- Closes the rear of a pressure hull, carries three fin shafts and a thruster, and fairs the hull down to the thruster. Stations count aft from the hull's end face.
- Hull: 120 mm outside; mouth 114.8 mm for 8 mm, then a 113.6 mm seal bore to 28 mm deep. Five M3 screws, 72° apart with one on top, lie 5.5 mm from its end.
- Fin shafts: 8 mm, radial, at station 55, at 0, 120 and 240°. Each has an X-ring of 1.78 mm section and a plastic bush 11 mm across.
- Thruster: its 42 mm front face lies at station 138, with a stem 18 mm, then 16 mm across, 18 mm long. A 3 mm dowel 16 mm above the axis clocks it, and two M4 cone-point screws under the neck, 4 mm from its end, hold it.
- Servo module: bolts up at station -26 with three M3 and a 3 mm dowel on a 103 mm circle; its rear arms need a 76 mm bore at stations 64 to 70.
- Sea water at 3.0 MPa; 34 kN end load; 60 N sideways on a fin, 95 mm from the axis.
- 100 a year.

The cone must seal five ways and hold the fin axes true to the hull, so I machine it from one bar of 6061-T6 and hard anodise it, seal faces included.

The spigot has two O-ring grooves 108.6 mm across. The screw holes lie outboard of them and are blind, with 0.95 mm left under the drill point. The shoulder takes the 34 kN, and two notches in it let flat blades lever the joint apart.

Outside, a convex arc of 160 mm radius, a 22.5° flank and a concave arc lead down to the 42 mm neck. The hollow follows it and leaves about 3.2 mm of skin at the thinnest: 3.0 x 59 / 3.2 = 55 MPa.

The hollow is turned and the servo pockets are milled while the outside is still a bar that a chuck can grip. The outside is turned next, and the fin seats are bored last, on an indexer. Each seat steps from a flat face to an 11 mm bore for bush and X-ring, then to an 8.3 mm land that backs the ring.

CAD program (CadQuery, mm):

```python
"""Tail cone."""

import math
import cadquery as cq

HULL_R = 60
TUBE_L = 526
ANODISE = 0.03  # hard anodising covers every seal face and half of it grows outward, so the spigot is cut that much smaller on the diameter; for the neck and the fin seats, the thruster's stem is cut thinner and the bushes are bored wider instead
MOUTH_L = 8
SPIGOT_D, SPIGOT_L, STEP_D = 113.52 - ANODISE, 26, 114.6  # the step fills the mouth; silicone grease fills the gaps
TAIL_BORE = 97
GROOVE_D = 108.6
GROOVE_W = 4
GROOVES = (10.5, 17)  # from the shoulder
TAIL_PCD = 103
PRY_ANGLES, PRY_W, PRY_CORNER, PRY_DEEP = (0, 180), 12, 3, 1.6  # notches in the shoulder: two flat blades lever the cone out of the tube
RIM_ANGLES = range(0, 360, 72)
RIM_EDGE = 5.5  # screws from the tube's ends
RIM_THREAD, RIM_DRILL = 6.3, 7.1  # depth in the spigot
TAP_DRILL = {2: 1.6, 3: 2.5, 4: 3.3}
SET_D = 4
END_THREAD, END_DRILL = 8, 10  # depth of the holes in the spigot's end face
TAIL_L, NECK_R, TAIL_ARC, TAIL_ANGLE = 138, 21, 160, 22.5
NECK_BORE, NECK_MOUTH, NECK_MOUTH_L, NECK_WALL, NECK_SEAT_D = 16, 18, 8, 18, 34  # the stem's O-rings pass the screw holes untouched
NECK_SCREW_X, NECK_ANGLES = 4, (160, 200)  # under the neck, from its end
CORE_BORE = 76  # pilots the servo core
TAIL_HOLLOW = (  # from the shoulder, radius
    (-2, TAIL_BORE / 2), (8, 55.8), (17, 55.8), (32, 53.3), (45, 50), (45, CORE_BORE / 2), (76, CORE_BORE / 2), (115, 22), (TAIL_L - NECK_WALL, NECK_SEAT_D / 2))
POCKET_R, POCKET_W, POCKET_SPAN, POCKET_END = 47, 20, 68, 54.5  # room for the servos between the fins' seats
DOWEL_D = 3
DOWEL_R = 16
DOWEL_IN = 4
CORE_DOWEL_Y = 8
FIN_X = 581
FIN_ANGLES = (0, 120, 240)
BUSH_D = 11
BUSH_L = 4
BUSH_SEAT_R = 47.5
BUSH_SEAT_D = 13
GLAND_L = 2.4
LAND_D = 8.3
FLAT_R, FLAT_W, FLAT_CORNER, FLAT_END = 38.8, 18, 10.5, 69.5  # flats inside the cone, which stop the gears when a fin is pulled
MODULE = 0.8
LEADER_TEETH = 20
FOLLOWER_TEETH = 30
GEAR_CENTRES, MESH_ANGLE = MODULE * (LEADER_TEETH + FOLLOWER_TEETH) / 2, 48  # each servo lies beside its shaft's plane, and leaves a way to the screw that fixes the gear to the shaft
sin, cos, tan = (lambda a, f=f: f(math.radians(a)) for f in (math.sin, math.cos, math.tan))


def polar(r, angle):
    """y and z of a point at this radius and angle round the hull's axis."""
    return -r * sin(angle), r * cos(angle)


def radial(x, angle, r):
    """A place whose +Z points out of the hull."""
    return cq.Location(cq.Plane((x, *polar(r, angle)), (1, 0, 0), (0, *polar(1, angle))))


def fore(x, y=0, z=0):
    """A place whose +Z points to the nose."""
    return cq.Location(cq.Plane((x, y, z), (0, 1, 0), (-1, 0, 0)))


def aft(x, y=0, z=0):
    """A place whose +Z points to the tail."""
    return cq.Location(cq.Plane((x, y, z), (0, 1, 0), (1, 0, 0)))


def round_tool(corners):
    """A cutter that is round about Z, from (radius, z) corners."""
    return cq.Workplane("XZ").polyline(corners).close().revolve(360, (0, 0, 0), (0, 1, 0))


def stepped_hole(d, depth, drill, drilled):
    """A hole along -Z, then a narrower drilled one with its 118 degree point."""
    return round_tool([
        (0, 0), (d / 2, 0), (d / 2, -depth), (drill / 2, -depth), (drill / 2, -drilled), (0, -drilled - drill / 2 / tan(59))])


def tapped_hole(d, thread, drilled):
    return stepped_hole(d, thread, TAP_DRILL[d], drilled)


def cut_at(part, tool, places):
    """The part less the tool at each place."""
    for place in places:
        part = part.cut(tool.val().moved(place))
    return part


def spigot_step():
    """(distance from the shoulder, radius) of the step that fills the tube's mouth."""
    return [(0, STEP_D / 2), (MOUTH_L - (STEP_D - SPIGOT_D) / 2, STEP_D / 2), (MOUTH_L, SPIGOT_D / 2)]


def spigot_profile(way):
    """Outside of a hull spigot, from its shoulder at x = 0 to its end, along +X or -X."""
    r, root = SPIGOT_D / 2, GROOVE_D / 2
    grooves = [p for x in GROOVES for p in ((x, r), (x, root), (x + GROOVE_W, root), (x + GROOVE_W, r))]
    return [(way * x, radius) for x, radius in (*spigot_step(), *grooves, (SPIGOT_L - 1, r), (SPIGOT_L, r - 1))]


PRY_R = STEP_D / 2 + 0.2 + PRY_CORNER  # middle of a notch's round ends


def tail_curve():
    """Outside of the tail cone from its shoulder: three points of the convex arc, then three of the concave one."""
    x1, r1 = TAIL_ARC * sin(TAIL_ANGLE), HULL_R - TAIL_ARC * (1 - cos(TAIL_ANGLE))
    hollow = ((TAIL_L - x1) * tan(TAIL_ANGLE) - (r1 - NECK_R)) / (sin(TAIL_ANGLE) * tan(TAIL_ANGLE) - 1 + cos(TAIL_ANGLE))
    convex = lambda a: (TAIL_ARC * sin(a), HULL_R - TAIL_ARC * (1 - cos(a)))
    concave = lambda a: (TAIL_L - hollow * sin(a), NECK_R + hollow * (1 - cos(a)))
    return [convex(0), convex(TAIL_ANGLE / 2), convex(TAIL_ANGLE), concave(TAIL_ANGLE), concave(TAIL_ANGLE / 2), concave(0)]


SERVO_Y = GEAR_CENTRES * sin(MESH_ANGLE)
on_tail_pcd = lambda y: (y, math.sqrt((TAIL_PCD / 2) ** 2 - y ** 2))
CORE_SCREWS = [cq.Location((0, 0, 0), (1, 0, 0), a) * fore(-SPIGOT_L, *on_tail_pcd(SERVO_Y)) for a in FIN_ANGLES]  # about the end of the tail's spigot
CORE_DOWEL = fore(-SPIGOT_L, *on_tail_pcd(CORE_DOWEL_Y))
NECK_LEAD = 1.5


def neck_bore_profile():
    """(depth from the neck's end, radius)."""
    mouth, r = NECK_MOUTH / 2, NECK_BORE / 2
    return [(0, mouth + 0.3), (0.3, mouth), (NECK_MOUTH_L, mouth), (NECK_MOUTH_L, r + NECK_LEAD * tan(20)), (NECK_MOUTH_L + NECK_LEAD, r), (NECK_WALL, r)]


def dowel_hole():
    return stepped_hole(DOWEL_D, DOWEL_IN, DOWEL_D - 0.2, DOWEL_IN + 0.5)


def servo_pocket():
    """The pocket opposite the fin at angle 0."""
    inner, start, end = POCKET_R - POCKET_W, 180 - POCKET_SPAN / 2, 180 + POCKET_SPAN / 2
    return (
        cq.Workplane("YZ", origin=(POCKET_END, 0, 0))
        .moveTo(*polar(POCKET_R, start))
        .threePointArc(polar(POCKET_R, 180), polar(POCKET_R, end))
        .tangentArcPoint(polar(inner, end), relative=False)
        .threePointArc(polar(inner, 180), polar(inner, start))
        .tangentArcPoint(polar(POCKET_R, start), relative=False)
        .close()
        .extrude(-20)
    )


neck = [(TAIL_L - depth, r) for depth, r in neck_bore_profile()]
mouth = [(0.5 - SPIGOT_L, TAIL_BORE / 2), (-SPIGOT_L, TAIL_BORE / 2 + 0.5)]
curve = tail_curve()
cone = (
    cq.Workplane("XY")
    .moveTo(*curve[0])
    .threePointArc(curve[1], curve[2])
    .lineTo(*curve[3])
    .threePointArc(curve[4], curve[5])
    .polyline([*neck, *reversed(TAIL_HOLLOW), *mouth, *reversed(spigot_profile(-1))], includeCurrent=True)
    .close()
    .revolve(360, (0, 0, 0), (1, 0, 0))
)

for a in FIN_ANGLES:
    flat = (
        cq.Workplane("YZ", origin=(FLAT_END, 0, 0))
        .pushPoints([polar(FLAT_R - FLAT_CORNER, a)])
        .slot2D(FLAT_W + 2 * FLAT_CORNER, 2 * FLAT_CORNER, a)
        .extrude(-30)
    )
    cone = cone.cut(flat)
for a in FIN_ANGLES:
    cone = cone.cut(servo_pocket().rotate((0, 0, 0), (1, 0, 0), a))

bush_seat = round_tool([
    (0, 8), (BUSH_SEAT_D / 2, 8), (BUSH_SEAT_D / 2, 0),
    (BUSH_D / 2 + 0.3, 0), (BUSH_D / 2, -0.3),  # lead-in for ring and bush
    (BUSH_D / 2, -BUSH_L - GLAND_L), (LAND_D / 2, -BUSH_L - GLAND_L), (LAND_D / 2, -12), (0, -12)])
cone = cut_at(cone, bush_seat, [radial(FIN_X - TUBE_L, a, BUSH_SEAT_R) for a in FIN_ANGLES])
cone = cut_at(cone, tapped_hole(3, RIM_THREAD, RIM_DRILL), [radial(-RIM_EDGE, a, STEP_D / 2) for a in RIM_ANGLES])
cone = cut_at(cone, tapped_hole(3, END_THREAD, END_DRILL), CORE_SCREWS)
cone = cut_at(cone, dowel_hole(), [aft(TAIL_L, 0, DOWEL_R), CORE_DOWEL])
neck_screw = cq.Workplane("XY").circle(SET_D / 2).extrude(NECK_R + 1)  # M4
cone = cut_at(cone, neck_screw, [radial(TAIL_L - NECK_SCREW_X, a, 0) for a in NECK_ANGLES])

for a in PRY_ANGLES:
    notch = cq.Workplane("YZ").pushPoints([polar(PRY_R, a)]).slot2D(PRY_W, 2 * PRY_CORNER, a).extrude(PRY_DEEP)
    cone = cone.cut(notch)

result = cone
```
